The moving plate of a micro-mill's vertical axis joins guides, ball nut and spindle mount, and keeps the spindle parallel to the travel. Datum: the middle of four guide blocks, at their front faces. The blocks are 27 mm wide with 21.7 mm of steel in height, centred 17.5 mm up and down and 26 mm to each side, with M3 threads 3.5 mm deep at ±7.5 and ±10 mm about each centre. The nut's block, with its shim, ends 6 mm behind the datum; its M3 threads are 4.5 and 11.5 mm below the middle, 9 mm to each side. The spindle mount lies flat on the front, with M3 screws 2 and 34 mm below the middle and 3 mm pins 18 mm below, all 35.5 mm to each side. Fittings start 40 mm out. A jam puts 59 N m on the guides. Five are needed a year.

Parallel travel comes from one edge. A rib on the back, 24.5 mm wide and 6 mm high, has a flank 12.5 mm from the middle, where the right-hand blocks press against it. That flank and the two pin holes are milled in one setting, so the spindle mount inherits its direction. On the other side the rib clears the blocks by 0.5 mm. The same rib reaches back to the nut's block.

I mill the part from 6061-T6 plate. It is 80 x 80 mm, and 8 mm thick beside the rib. Counterbores leave 3 mm under the guide screws, so 6 mm screws enter the blocks by 3 mm and don't touch bottom. All heads lie below the front face, and the mount sits flat.

In a jam each block is loaded with 59/0.035/2 = 840 N, or 210 N for each of its four screws.

The part in OpenSCAD (millimetres):

```openscad
// Z carriage, drawn about the datum: x points up, y to the left and z to the front.
// Its rib reaches back to the nut block, and the right-hand guide blocks bear on the rib's flank

$fn = 96;
eps = 0.01;

// M3 screws
CLEAR = 3.4;
COUNTERBORE = 6.2;
PRESS = 0.02;

Z_DECK = 34;
Z_AXIS = 16;
Z_GAUGE = 26;

BLOCK_STEEL = 21.7;
BLOCK_W = 27;
BLOCK_HOLES = [7.5, 10];
BLOCK_APART = 17.5;
BLOCK_GRIP = 3;

NUT_BLOCK_W = 24;
NUT_BLOCK_ABOVE = 11;
NUT_BLOCK_SCREWS = [for (x = [-11.5, -4.5], y = [-9, 9]) [x, y]];
NUT_BLOCK_GRIP = 3.5;
NUT_SHIM_T = 1;  // ground to the gap measured with the carriage at the motor end: the nut runs within 0.01 of the screw's axis

CARRIAGE_W = 80;
CARRIAGE_T = 8;

BACK_PLATE_DROP = 18;  // it hangs by drop below the carriage's middle: the travel ends with the cutter on the work plate
BACK_PLATE_SCREWS = [16, 35.5];
BACK_PLATE_SCREW_D = 3;
BACK_PLATE_PIN = 3;

function corners(x, y) = [for (i = [-1, 1], j = [-1, 1]) [i * x, j * y]];

// Holes into the carriage's front face.
module drill(points, d, depth) {
    for (p = points)
        translate([p.x, p.y, CARRIAGE_T - depth])
            cylinder(d = d, h = depth + eps);
}

// Holes for socket screws, with grip of metal under the heads.
module counterbore(points, thickness, grip) {
    drill(points, CLEAR, thickness + eps);
    drill(points, COUNTERBORE, thickness - grip);
}

block_screws = [
    for (p = corners(BLOCK_APART, Z_GAUGE), q = corners(BLOCK_HOLES.x, BLOCK_HOLES.y)) p + q
];
back_screws = [
    for (p = corners(BACK_PLATE_SCREWS.x, BACK_PLATE_SCREWS.y)) p - [BACK_PLATE_DROP, 0]
];
CARRIAGE_PINS = [for (j = [-1, 1]) [-BACK_PLATE_DROP, j * BACK_PLATE_SCREWS.y]];

boss = Z_AXIS + NUT_BLOCK_ABOVE + NUT_SHIM_T - Z_DECK;
rib_l = 2 * BLOCK_APART + BLOCK_STEEL;
rib_y = [BLOCK_W / 2 - Z_GAUGE, NUT_BLOCK_W / 2];

module carriage() {
    difference() {
        union() {
            translate([-CARRIAGE_W / 2, -CARRIAGE_W / 2, 0])
                cube([CARRIAGE_W, CARRIAGE_W, CARRIAGE_T]);
            translate([-rib_l / 2, rib_y[0], boss])
                cube([rib_l, rib_y[1] - rib_y[0], eps - boss]);
        }
        counterbore(block_screws, CARRIAGE_T, BLOCK_GRIP);
        counterbore(NUT_BLOCK_SCREWS, CARRIAGE_T - boss, NUT_BLOCK_GRIP - boss);
        drill(back_screws, BACK_PLATE_SCREW_D, CARRIAGE_T + eps);
        drill(CARRIAGE_PINS, BACK_PLATE_PIN - PRESS, CARRIAGE_T + eps);
    }
}

carriage();
```
